Each landing leg of the drone is an open aluminium tube, 16 mm outside and 12 mm inside, cut square at its lower end. It needs an end that can meet gravel, ice and concrete.

Datum is the centre of that cut end. The leg leans 30° from upright. For a hard landing take three times the craft's 131 N on a single leg: 400 N, straight up from the ground. The craft may also slide a little as it settles, so nothing should dig in. Rain gets into the tube from above and has to leave, or it will freeze there. The yearly need is 80.

The leg stands at an angle, so the foot should meet the ground alike from any side. I end it in a hemisphere of 8 mm radius, flush with the tube. An upward push then passes through the sphere's centre, only 3 mm below the tube's end. The 400 N has a sideways part of 200 N, and so bends the joint by just 0.6 N m.

A 3 mm collar bears on the tube's end and takes the thrust: 350 N along the leg over 88 mm² is 4 MPa. The spigot is 11.7 mm across and 12 mm long. It leaves 0.15 mm all round for epoxy, and a 0.5 mm chamfer leads it in.

A 3 mm hole through the whole foot drains the leg. At 30° of lean the ground touches 4 mm off the axis, so the hole's mouth stays clear.

It is turned from 6061, the spigot first; held by that, the dome is turned next. Clear anodising gives the dome a hard skin.

The part in build123d (millimetres):

```python
"""Foot. Its origin is the centre of the leg's cut end, and +z runs down the leg, toward the ground."""

from build123d import *

SLIP = 0.3
LEAD_IN = 0.5
DRAIN_D = 3
LEG_D = 16
LEG_WALL = 2
FOOT_COLLAR, FOOT_SPIGOT_D, FOOT_SPIGOT = 3, LEG_D - 2 * LEG_WALL - SLIP, 12
Z = Vector(0, 0, 1)
UP = (Align.CENTER, Align.CENTER, Align.MIN)
CUT = Mode.SUBTRACT


def at(point, way=Z):
    """A place whose z axis points along way."""
    return Location(Plane(tuple(point), z_dir=tuple(way)))


def boss(d, start, way, length, mode=Mode.ADD):
    with Locations(at(start, way)):
        Cylinder(d / 2, length, align=UP, mode=mode)


def bore(d, start, way, length):
    boss(d, start, way, length, CUT)


with BuildPart() as foot:
    with BuildSketch(Plane.XZ):
        with BuildLine():
            side = Polyline((0, FOOT_COLLAR + LEG_D / 2), (0, -FOOT_SPIGOT), (FOOT_SPIGOT_D / 2 - LEAD_IN, -FOOT_SPIGOT), (FOOT_SPIGOT_D / 2, LEAD_IN - FOOT_SPIGOT), (FOOT_SPIGOT_D / 2, 0), (LEG_D / 2, 0), (LEG_D / 2, FOOT_COLLAR))
            TangentArc(side @ 1, side @ 0, tangent=(0, 1))
        make_face()
    revolve()
    bore(DRAIN_D, (0, 0, -FOOT_SPIGOT), Z, FOOT_SPIGOT + FOOT_COLLAR + LEG_D)

result = foot.part
```
